A straight tube over the crankcase carries gas from the pump's first head to its second. At each end a fitting must turn the flow from the head's upright port into the tube. Datum: port axis and the head's top face.

The port has a smooth bore of 17.4 mm for an O-ring of 1.5 mm cord. The bore is 5 mm deep, its first 1.2 mm a lead-in, and a G3/8 thread follows to 14 mm. The two ports are 240 mm apart.

The tube is 184 mm long, 14 mm outside and 10 mm inside, with its own 1.5 mm O-ring. A nut M20 × 1.5, up to 24.6 mm across, holds it through a grip ring on the fitting's end. The crankcase's ribs stand 5.5 mm above the datum face.

Both fittings must face each other when tight, and the tube must come out with the heads in place. Acid vapour, up to 1 bar gauge; 3,000 a year.

A thread rarely stops facing the right way, so the elbow must seal when backed off by up to one turn, 1.34 mm. A plain land 2.5 mm long above the O-ring's neck keeps the ring deep enough to stay in the smooth bore.

The tube's ends lie (240 − 184)/2 = 28 mm from the port axes. The arm is 36 mm long, so the tube enters by 8 mm. Its socket is 18 mm deep: with the nuts off, the tube slides 10 mm further into one elbow and leaves the other.

The arm's axis is 21 mm up. Under the nut that leaves 21 − 12.3 − 5.5 = 3.2 mm to the ribs.

PFA resists the acid as PTFE does, but it can be injection moulded. Two mould halves form the outside threads, and a tapered slide forms each bore. The O-ring's neck is moulded with stock and turned to 15 mm, because a parting line across it would leak.

The part in OpenSCAD (millimetres):

```openscad
// Elbow. It is moulded with stock in the O-ring's neck.

$fn = 96;
eps = 0.01;

G38 = 16.66;
NECK_D = 15;
NECK_L = 2.5;
SPIGOT_L = 13;
LAND_D = 17.1;
LAND_L = 2.5;  // the O-ring still seals when an elbow is backed off a turn to face the other
PORT_SINK = LAND_L + NECK_L;
ELBOW_D = 20;
ELBOW_H = 21;
ELBOW_ARM = 36;
ELBOW_BORE = 11;
NUT_GRIP = 20;
TUBE_D = 14;
TUBE_IN = 8;
TUBE_SEAL_D = 16.4;
TUBE_SEAL_W = 2.3;
SOCKET_L = 2 * TUBE_IN + 2;  // with the nuts off the tube slides into one elbow, and the other swings aside

// A solid of revolution about z from [radius, z] corners.
module turned(profile) {
    rotate_extrude() polygon(profile);
}

// The arc that rounds the corner between a wall, from foot up to top, and a flat top.
function rounded_top(foot, top, radius) =
    let (
        draft = atan((foot[0] - top[0]) / (top[1] - foot[1])),
        centre = [top[0] + radius * tan(draft) - radius / cos(draft), top[1] - radius],
        steps = $fn / 4
    )
    [for (i = [0:steps])
        let (a = draft + (90 - draft) * i / steps)
        centre + radius * [cos(a), sin(a)]];

// The G3/8 end of a fitting, from its bore outward to the shoulder at z = 0; the O-ring sits in the neck.
function spigot(bore, stock = 0) = [
    [bore / 2, -SPIGOT_L],
    [G38 / 2 - 1, -SPIGOT_L],
    [G38 / 2, 1 - SPIGOT_L],
    [G38 / 2, -PORT_SINK - 0.5],
    [NECK_D / 2 + stock, -PORT_SINK],
    [NECK_D / 2 + stock, -LAND_L],
    [LAND_D / 2, -LAND_L],
    [LAND_D / 2, 0]
];

// The two hollows of an elbow: up from the spigot, and in from the arm.
module elbow_cores() {
    r = ELBOW_BORE / 2;
    socket = ELBOW_ARM - SOCKET_L;
    seal = ELBOW_ARM - TUBE_SEAL_W;

    turned(concat(
        [[0, -SPIGOT_L - eps], [r + 0.1, -SPIGOT_L - eps], [r + 0.1, -SPIGOT_L]],
        rounded_top([r + 0.1, -SPIGOT_L], [r - 0.25, ELBOW_H + r], r - 1),
        [[0, ELBOW_H + r]]
    ));

    translate([0, 0, ELBOW_H]) rotate([0, 90, 0])
        turned([
            [0, 0],
            [r - 0.8, 0],
            [r - 0.5, socket],
            [TUBE_D / 2 + 0.05, socket],
            [TUBE_D / 2 + 0.2, seal],
            [TUBE_SEAL_D / 2, seal],
            [TUBE_SEAL_D / 2, ELBOW_ARM + eps],
            [0, ELBOW_ARM + eps]
        ]);
}

module elbow(stock = 0) {
    r = ELBOW_D / 2;
    thread = ELBOW_ARM - NUT_GRIP;

    difference() {
        union() {
            turned(concat(
                spigot(0, stock),
                [[r, 0]],
                rounded_top([r, 0], [r, ELBOW_H + r], r - 1),
                [[0, ELBOW_H + r]]
            ));
            translate([0, 0, ELBOW_H]) rotate([0, 90, 0])
                turned([
                    [0, 0],
                    [r - 1, 0],
                    [r - 1, thread - 2],
                    [r, thread - 1],
                    [r, ELBOW_ARM - 0.6],
                    [r - 0.6, ELBOW_ARM],
                    [0, ELBOW_ARM]
                ]);
        }
        elbow_cores();
    }
}

stock = 0;

elbow(stock);
```
